A fan shaft needs a plain bearing that lasts 20,000 hours without service, in any attitude and at low cost.

Heights count from the underside of the fan's motor base.
- Shaft: hardened steel, 2.985 mm, up to 2,600 rpm.
- Housing: a plastic tube with a 5.98 mm bore from a shoulder at 2.2 up to its rim at 8.3. The shoulder's opening is 5.2 mm.
- The rim will be softened by heat and folded inward over the bearing's upper edge to hold it.
- A loose washer, 7 mm across with a 3.2 mm bore, rests on the bearing's top and carries the rotor. It must not touch the tube.

The load is only the rotor's weight, the blades' light thrust and a magnetic pull of about 0.3 N. Shaft play should be 0.01 to 0.06 mm. We use 400,000 a year.

With so little load, and a surface speed of π × 2.985 × 2,600 / 60 = 0.41 m/s, an oil film is enough. Porous bronze carries its own oil, and pressing, sintering and sizing make a plain bush cheaply.

The bore is 3.00 mm, for 0.015 mm of play. The outside is 6.00 mm, a 0.02 mm press fit, which leaves a 1.5 mm wall that fills evenly with powder. At 6.5 mm long it supports the shaft over more than twice its diameter and ends 0.4 mm above the tube's rim, so the washer runs on bronze alone.

The upper edge has a 0.9 mm chamfer. It gives the folded rim a cone to hold and still leaves a flat ring 4.2 mm across under the washer. A 0.2 mm chamfer at the lower edge leads the bush into the tube.

The part in OpenSCAD (millimetres):

```openscad
// Sleeve. Z = 0 is its lower end, which sits on the tube's shoulder at height 2.2.

$fn = 96;

SLEEVE_D = 6;
SLEEVE_BORE = 3;
SLEEVE_L = 6.5;
SLEEVE_EDGE = 0.2;
SLEEVE_CONE = 0.9;

module sleeve() {
    rotate_extrude()
        polygon([
            [SLEEVE_BORE / 2, 0],
            [SLEEVE_D / 2 - SLEEVE_EDGE, 0],
            [SLEEVE_D / 2, SLEEVE_EDGE],
            [SLEEVE_D / 2, SLEEVE_L - SLEEVE_CONE],
            [SLEEVE_D / 2 - SLEEVE_CONE, SLEEVE_L],
            [SLEEVE_BORE / 2, SLEEVE_L]
        ]);
}

sleeve();
```
